All supplies of a palletizing robot plug in at the rear of its cast base, through a plate that closes an opening 228 mm wide and 110 high. From the opening's middle, the base has M5 threads at 0 and ±122 mm across, each 64 mm above and below. The plate carries a power connector (body 33 × 84 mm, four M4 screws at 32 × 103), a signal connector (33 × 51, screws at 32 × 70), an M16 round socket, two M14 air unions, an M5 earth stud and, on its inner side, a circuit board of 88 × 50 mm on four standoffs at 79 × 41. The stud and the standoffs are pressed into holes of 5 and 4.2 mm. The plate must bear plugging by hand in a dusty hall, and 300 are made a year.

Everything here is a hole in a flat sheet, so I laser-cut it from mild steel and only drill and tap the connectors' threads. The plate is 262 × 144 mm, which covers the opening by 17 mm all round and takes the six M5 screws.

It is 4 mm thick. An M4 thread then has more than five turns, so the two heavy connectors need no nuts behind the plate, where the board and the wires are.

The connectors' openings are 35 × 86 and 35 × 53 mm, 1 mm clear of the bodies on every side. The tall power connector stands at one end and the signal connector near the middle. Round socket and air unions share the other end's upper half, which leaves the lower half for the board behind. The earth stud sits between the two connectors.

The model, in CadQuery:

```python
"""Connector plate, drawn lying flat about the opening's middle: Y points up on the robot, and the inner face lies on z = 0."""

import cadquery as cq

CLEARANCE = {3: 3.4, 4: 4.5, 5: 5.5, 6: 6.6, 8: 9, 10: 11, 12: 13.5}
PANEL_SIZE = (262, 144)
PANEL_THICK = 4
POWER_SOCKET, SIGNAL_SOCKET = ((-76, 0), 117), ((-6, 2), 84)  # heavy-duty sizes 16B and 6B: place and length
USER_SOCKET, AIR_PORTS = (56, 30), [(96, 42), (96, 15)]
USER_THREAD, AIR_THREAD = 16, 14
EARTH_STUD = (-41, 44)
BOARD_AT = (64, -28)
BOARD_SIZE = (88, 50)
BOARD_HOLES = [(x * (BOARD_SIZE[0] / 2 - 4.5), y * (BOARD_SIZE[1] / 2 - 4.5)) for x in (-1, 1) for y in (-1, 1)]


def oblong(x, y, length, height, radius):
    return (
        cq.Workplane("XY")
        .center(x, y)
        .rect(length, height)
        .extrude(PANEL_THICK)
        .edges("|Z")
        .fillet(radius)
    )


PANEL_HOLES = [(y * (PANEL_SIZE[0] / 2 - 9), z * (PANEL_SIZE[1] / 2 - 8)) for y in (-1, 0, 1) for z in (-1, 1)]


def socket_screws(socket):
    (x, y), length = socket
    return [(x + 16 * sx, y + (length / 2 - 7) * sy) for sx in (-1, 1) for sy in (-1, 1)]


STANDOFFS = [(BOARD_AT[0] + x, BOARD_AT[1] + y) for x, y in BOARD_HOLES]


def make_connector_plate():
    plate = (
        cq.Workplane("XY")
        .box(*PANEL_SIZE, PANEL_THICK, centered=(True, True, False))
        .edges("|Z")
        .fillet(6)
        .faces(">Z")
        .workplane(origin=(0, 0, 0))
        .pushPoints(PANEL_HOLES)
        .hole(CLEARANCE[5])
        .pushPoints([USER_SOCKET])
        .hole(USER_THREAD + 0.4)
        .pushPoints(AIR_PORTS)
        .hole(AIR_THREAD + 0.4)
        .pushPoints(STANDOFFS)
        .hole(4.2)
        .pushPoints([EARTH_STUD])
        .hole(5)
        .pushPoints(socket_screws(POWER_SOCKET) + socket_screws(SIGNAL_SOCKET))
        .hole(4)
    )
    for at, length in (POWER_SOCKET, SIGNAL_SOCKET):
        plate = plate.cut(oblong(*at, 35, length - 31, 3))
    return plate


result = make_connector_plate()
```
